We need the fixed ring of a crossed roller bearing for a robot joint, 1,500 a year. It also joins the arm's bracket to the gear. Take its rear face as zero.

Forty-four rollers, 2.5 mm in diameter and 2.4 long, run crossed on a 36 mm circle at height 4.5, without play. The turning ring inside is 35.2 across. From behind comes the gear flange, with a pilot 37.19 across and 1.5 high; six M2 screws at 15° + 60°k hold it and reach 2.5 mm in. A lip seal, 37 across and 2 thick, has its rear face at 7.7.

The bracket lies on the front at height 10, with six M2.5 screws at 0° + 60°k, 4 mm deep. M2 socket screws, in two of six places at 30° + 60°k, run right through to the 50 mm housing; their heads, 3.8 × 2, must stay under the bracket. All screws lie on a 44.5 circle.

Torque reaches 6.6 N m and tilt 1.8 N m. The bearing runs in grease.

The race must be hard, while eighteen holes lie close around it and twelve of them carry threads. So the ring is 16MnCr5, turned from tube and drilled and tapped soft. Only the race is case-hardened, then race, pilot, seal seat and faces are ground.

The race is a 90° groove whose corner would lie at 39.5 mm. A slot 0.6 wide, cut to 40, relieves that corner. It leaves 1.05 mm to the nearest through hole, the thinnest place. The bore of 36.4 clears the turning ring by 0.6 all round.

The pilot recess is 37.2 across and 1.8 deep, so the flange seats on the ring's face and not on the recess floor. The seal's seat is 2.3 deep and keeps the seal 0.3 under the bracket.

Notches 2.6 deep and open to the rim sink the socket heads by 0.6 mm. The bracket's threads run 4.5 deep, half a millimetre more than its screws reach.

CAD program (CadQuery, mm):

```python
"""Outer ring."""

import math
import cadquery as cq

BODY_D = 50
RING_H = 10
EDGE = 0.3
M2 = 2
M2_PITCH = 0.4
M2_MOUTH = 2.4
M25 = 2.5
M25_PITCH = 0.45
M25_MOUTH = 3
DRILL_POINT = 140
BOLT_CIRCLE = 44.5
MOUNT_ANGLES = [60 * k for k in range(6)]
NOTCH_ANGLES = [a + 30 for a in MOUNT_ANGLES]
NOTCH_W, NOTCH_H, NOTCH_HOLE_D = 4.5, 2.6, 2.4
MOUNT_THREAD, MOUNT_DRILL = 4.5, 6  # depths
RETAINER_ANGLES = [a + 15 for a in MOUNT_ANGLES]
RETAINER_THREAD = 3.3
RETAINER_DRILL = 4.5
RING_BORE, FLANGE_PILOT_D, FLANGE_PILOT_DEPTH = 36.4, 37.2, 1.8
SEAL_D = 37
SEAL_SEAT_H = 2.3
ROLLER_D = 2.5
ROLLER_CIRCLE = 36
RACE_V = ROLLER_D * math.sqrt(2)  # across the raceway's corners, with no play: the rings are gauged, and take the grade of rollers that is 0.002 tight
RACE_AT = 4.5
OIL_GROOVE_W, OIL_GROOVE_D = 0.6, 40


def revolved(corners):
    """A round piece from its half section's (diameter, z) corners."""
    return cq.Workplane("XZ").polyline([(d / 2, z) for d, z in corners]).close().revolve(360, (0, 0, 0), (0, 1, 0))


def spots(circle, angles, z=0, shift=0):
    """Evenly spaced places on a bolt circle, with x outward, moved outward by shift."""
    return cq.Workplane("XY", origin=(0, 0, z)).polarArray(circle / 2 + shift, angles[0], 360, len(angles))


def tapped_holes(places, d, pitch, mouth, thread, drilled, up=True):
    """Blind tapped holes to cut, in a face that looks up or down: chamfered mouth, thread, tap drill and its point."""
    core = d - pitch
    point = core / 2 / math.tan(math.radians(DRILL_POINT / 2))
    hole = revolved([(0, 0), (mouth, 0), (d, (d - mouth) / 2), (d, -thread), (core, -thread), (core, -drilled), (0, -drilled - point)])
    if not up:
        hole = hole.rotate((0, 0, 0), (1, 0, 0), 180)
    return places.eachpoint(lambda loc: hole.val().moved(loc), True)


RACE_OUT = ROLLER_CIRCLE + RACE_V
OUTER_FLANK = (RACE_OUT - RING_BORE) / 2
OUTER_RING_SECTION = [
    (FLANGE_PILOT_D, 0), (BODY_D, 0), (BODY_D, RING_H), (SEAL_D, RING_H), (SEAL_D, RING_H - SEAL_SEAT_H), (RING_BORE, RING_H - SEAL_SEAT_H),
    (RING_BORE, RACE_AT + OUTER_FLANK), (RACE_OUT, RACE_AT), (RING_BORE, RACE_AT - OUTER_FLANK), (RING_BORE, FLANGE_PILOT_DEPTH), (FLANGE_PILOT_D, FLANGE_PILOT_DEPTH)]

ring = (
    revolved(OUTER_RING_SECTION)
    .faces("<Z").edges().chamfer(EDGE)
    .faces(">Z").edges(cq.selectors.RadiusNthSelector(-1)).chamfer(EDGE)
    .faces(">Z").edges(cq.selectors.RadiusNthSelector(0)).chamfer(0.2)
)

oil_groove = (
    cq.Workplane("XY", origin=(0, 0, RACE_AT - OIL_GROOVE_W / 2))
    .circle(OIL_GROOVE_D / 2)
    .circle(RING_BORE / 2)
    .extrude(OIL_GROOVE_W)
)
ring = ring.cut(oil_groove)

# Screw seats that are open to the rim
notches = spots(BOLT_CIRCLE, NOTCH_ANGLES, RING_H, shift=NOTCH_W).slot2D(3 * NOTCH_W, NOTCH_W).extrude(-NOTCH_H)
notch_holes = spots(BOLT_CIRCLE, NOTCH_ANGLES, RING_H).circle(NOTCH_HOLE_D / 2).extrude(-RING_H)
ring = ring.cut(notches).cut(notch_holes)

ring = ring.cut(tapped_holes(spots(BOLT_CIRCLE, MOUNT_ANGLES, RING_H), M25, M25_PITCH, M25_MOUTH, MOUNT_THREAD, MOUNT_DRILL))
ring = ring.cut(tapped_holes(spots(BOLT_CIRCLE, RETAINER_ANGLES), M2, M2_PITCH, M2_MOUTH, RETAINER_THREAD, RETAINER_DRILL, up=False))

result = ring
```
